- Carries the magnetic flux of a two-pole motor's rotor, 7.1 mWb a pole, and passes the cage's torque to the shaft.
- Datum: shaft axis and the core's rear face, which lands on a 40 mm collar.
- Shaft: solid steel, 38.06 mm diameter over the 110 mm ahead of the collar.
- Stator: 96 mm bore, 110 mm long, level with this core at both ends, 24 slots. The air gap is to be 0.4 mm. Stamping the stator's sheets leaves 96 mm discs of the same steel.
- Cage: 20 bars of 106 mm² each, cast through the core as liquid metal. Its end rings cover the faces from 21 to 47 mm radius.
- Runs at 2870 rpm in either direction. Worst torque 37 N m.
- It should start without cogging.
- One a motor, 20,000 a year.

The discs left over from the stator's bore are the right size and steel, so the core is 220 laminations of 0.5 mm, stamped from them. The finished outside is 95.2 mm, which leaves the 0.4 mm gap.

The teeth between the bars are parallel and 5.8 mm wide, so they are equally loaded from root to tip: 7.1 mWb / (10 x 5.8 x 110 mm²) x 1.57 = 1.75 T. Inside the bars only 7.5 mm of core is left, but the steel shaft shares the flux. Across the whole 53 mm that is 1.2 T.

The slots are closed by a 0.9 mm bridge, which keeps the liquid metal in. They twist by 15 degrees, one stator slot, so no bar faces a slot mouth along its whole length and cogs.

The bore is 38 mm, 0.06 tight on the shaft. That presses at about 80 MPa (210,000 x 0.06 / 38 x (1 - 38² / 53²) / 2) and holds over 1,000 N m at a friction of 0.1, so no key is needed.

CAD program (FreeCAD, mm):

```python
"""Rotor core, along z with the origin at mid-length; its rear face, which lands on the collar, is at z = +55."""

from math import cos, radians, sin

import FreeCAD as App
import Part
from FreeCAD import Vector

STATOR_BORE_R = 48
CORE_L = 110
SLOTS = 24
AIR_GAP, BARS, SKEW = 0.4, 20, 360 / SLOTS
BAR_IN, BAR_OUT, ROTOR_TOOTH = 28, 42.9, 5.8
ROTOR_R = STATOR_BORE_R - AIR_GAP
SEAT_R = 19


def rotor_bars():
    """Drop-shaped bars between parallel teeth, skewed by one stator slot."""
    flank = radians(180 / BARS)
    big, small = (r * sin(flank) - ROTOR_TOOTH / 2 for r in (BAR_OUT, BAR_IN))
    (x0, y0), (x1, y1) = ((r - radius * sin(flank), radius * cos(flank)) for r, radius in ((BAR_OUT, big), (BAR_IN, small)))
    z = -CORE_L / 2
    drop = Part.Wire([
        Part.Arc(Vector(x0, -y0, z), Vector(BAR_OUT + big, 0, z), Vector(x0, y0, z)).toShape(),
        Part.makeLine(Vector(x0, y0, z), Vector(x1, y1, z)),
        Part.Arc(Vector(x1, y1, z), Vector(BAR_IN - small, 0, z), Vector(x1, -y1, z)).toShape(),
        Part.makeLine(Vector(x1, -y1, z), Vector(x0, -y0, z)),
    ])
    spine = Part.Wire([Part.makeLine(Vector(0, 0, z), Vector(0, 0, z + CORE_L))])
    helix = Part.makeHelix(CORE_L * 360 / SKEW, CORE_L, 1)
    helix.translate(Vector(0, 0, z))

    # the helix turns the profile as it runs up the axis
    sweep = Part.BRepOffsetAPI.MakePipeShell(spine)
    sweep.setAuxiliarySpine(helix, True, 0)
    sweep.add(drop)
    sweep.build()
    sweep.makeSolid()
    bar = sweep.shape()
    return [bar.rotated(Vector(0, 0, 0), Vector(0, 0, 1), i * 360 / BARS) for i in range(BARS)]


stock = 0
bore_stock = 0

base = Vector(0, 0, -CORE_L / 2)
core = Part.makeCylinder(ROTOR_R + stock, CORE_L, base)
core = core.cut(Part.makeCylinder(SEAT_R - bore_stock, CORE_L, base))
core = core.cut(rotor_bars())

result = core
Part.show(result)
```
